Between a beam's side and the rib of a template block there is a 2.5 mm gap, which needs a spacer so that the block can be screwed tight and stand square. The beam is 25.4 mm high with corners rounded to 1.5 mm, and a 6.5 mm slot runs along its middle, with two shallow grooves on either side of it, each 1.5 mm wide at the face. Two M4 screws cross the gap at mid-height, 27 mm apart, each clamping with up to 1 kN; the rib is 50.8 mm long and reaches 0.9 mm past the beam's end. Ten spacers are needed a year, for a room where gel may drip.

Even thickness matters most here, because the spacer sets the block square. Acetal sheet of 2.5 mm gives it directly, doesn't rust and takes up hardly any water. Laser cutting makes outline and holes in one pass.

The liner runs the rib's full 50.8 mm. At 22 mm high it stays on the flat of the beam, which is 25.4 - 2 x 1.5 = 22.4 mm. Beside the slot and the grooves, 22 - 6.5 - 4 x 1.5 = 9.5 mm of the height remains in contact, over 49.9 mm of the length, so 2 kN presses with about 4.2 MPa, which acetal bears. The two holes are 4.5 mm, for M4 with clearance.

CAD program (CadQuery, mm):

```python
"""Liner."""

import cadquery as cq

CLEAR = {2: 2.4, 2.5: 2.9, 3: 3.4, 4: 4.5, 5: 5.5, 6: 6.6, 8: 9}

PROFILE_R = 1.5
END_L = 50.8
LINER_T = 2.5
END_PITCH = 27

LINER_H = 22

result = (
    cq.Workplane("XY")
    .rect(END_L, LINER_H)
    .extrude(LINER_T)
    .edges("|Z")
    .fillet(PROFILE_R)
    .faces(">Z")
    .workplane(origin=(0, 0, LINER_T))
    .pushPoints([(-END_PITCH / 2, 0), (END_PITCH / 2, 0)])
    .hole(CLEAR[4])
)
```
